- An idler in a micro servo: it takes drive from one gear and passes it on at a lower speed ratio to the next.
- Datum: the half ring it rests on, on the side away from its mates, z = 0, radius up to 2.5 mm.
- Axle: fixed-height steel shaft, 1.5 mm diameter, turning slowly on its own account.
- Driven by an 11-tooth pinion, module 0.2, shifted out 0.42 modules, z = -0.3 to 1.5; ratio 4:1.
- Drives a 43-tooth wheel, module 0.2, shifted in 0.9 modules, z = 1.5 to 3.2. Both mates turn about one axis 5.5 mm away. Pressure angle 20°.
- Above: a lug sweeps at z = 1.6 outside radius 2.9; a wheel covers everything at z = 3.5.
- At stall: 41 N mm in, 29 N on the output teeth. About 1,250 rpm.
- Greased; no hob finer than module 0.3 is available.
- Quantity: 50,000 yearly.

The two sets of teeth turn together, so they are one piece. Module 0.2 is too fine for the hobs, and metal injection moulding forms both sets at once. 42CrMo4 is hardened and tempered to 45 HRC; fully hard teeth this small would be brittle.

The 4:1 ratio sets the wheel at 44 teeth, shifted in 0.42 modules to match its mate. Its face is 1.2 mm, which leaves 0.4 mm under the lug.

The pinion has 13 teeth. Its root radius is 1.12 mm, so 0.36 mm of steel remains round the bore. An 11-tooth pinion shifted like the driving one would leave 0.18 mm. The total length of 3.3 mm covers the next wheel's full face and stays 0.2 mm below the wheel above.

The bore is reamed to 1.515 mm for running play, with a countersink at the lower end so that it drops onto the shaft.

The part in CadQuery (millimetres):

```python
"""Second gear."""

import math
import cadquery as cq

LEAD_IN = 0.2
RUNNING = 0.015
PRESSURE_ANGLE, SHIFT = 20, 0.42
MESH_2 = (0.2, 11, 44, SHIFT, -SHIFT, 0.04)
MESH_3 = (0.2, 13, 43, 0.36, -0.9, 0.02)  # 56 teeth on the same centres, for a sound rim round the axle; the wheel's tips clear the pinion's fillets
SECOND_FACE = 1.2
SECOND_L = 3.3
POT_SHAFT_D = 1.5


def polar(radius, degrees):
    return radius * math.cos(math.radians(degrees)), radius * math.sin(math.radians(degrees))


def teeth(module, count, shift, thinning=0.0, phase=0):
    """Involute spur teeth; a tooth stands on +X, or phase pitches further round."""
    alpha, pitch_r, step = math.radians(PRESSURE_ANGLE), module * count / 2, 360 / count
    base_r, root_r, tip_r = pitch_r * math.cos(alpha), pitch_r - module * (1.25 - shift), pitch_r + module * (1 + shift)
    thickness = module * (math.pi / 2 + 2 * shift * math.tan(alpha)) - thinning

    def half(r):
        at = math.acos(min(base_r / r, 1))
        return math.degrees(thickness / (2 * pitch_r) + math.tan(alpha) - alpha - math.tan(at) + at)

    foot_r = max(base_r, root_r + 0.2 * module)
    middle_r = (foot_r + tip_r) / 2
    outline = cq.Workplane("XY").moveTo(*polar(foot_r, phase * step - half(foot_r)))
    for k in range(count):
        a = (k + phase) * step
        outline = (
            outline
            .threePointArc(polar(middle_r, a - half(middle_r)), polar(tip_r, a - half(tip_r)))
            .threePointArc(polar(tip_r, a), polar(tip_r, a + half(tip_r)))
            .threePointArc(polar(middle_r, a + half(middle_r)), polar(foot_r, a + half(foot_r)))
            .threePointArc(polar(root_r, a + step / 2), polar(foot_r, a + step - half(foot_r)))
        )
    return outline.close()


def pinion_teeth(mesh):
    return teeth(mesh[0], mesh[1], mesh[3])


def wheel_teeth(mesh, phase=0):
    return teeth(mesh[0], mesh[2], mesh[4], mesh[5], phase)


wheel = MESH_2
face = SECOND_FACE
pinion = MESH_3
length = SECOND_L
axle = POT_SHAFT_D

gear = (
    wheel_teeth(wheel).extrude(face)
    .union(pinion_teeth(pinion).extrude(length))
    .faces("<Z").workplane(origin=(0, 0, 0))
    .cskHole(axle + RUNNING, axle + 2 * LEAD_IN, 90)
)

result = gear
```
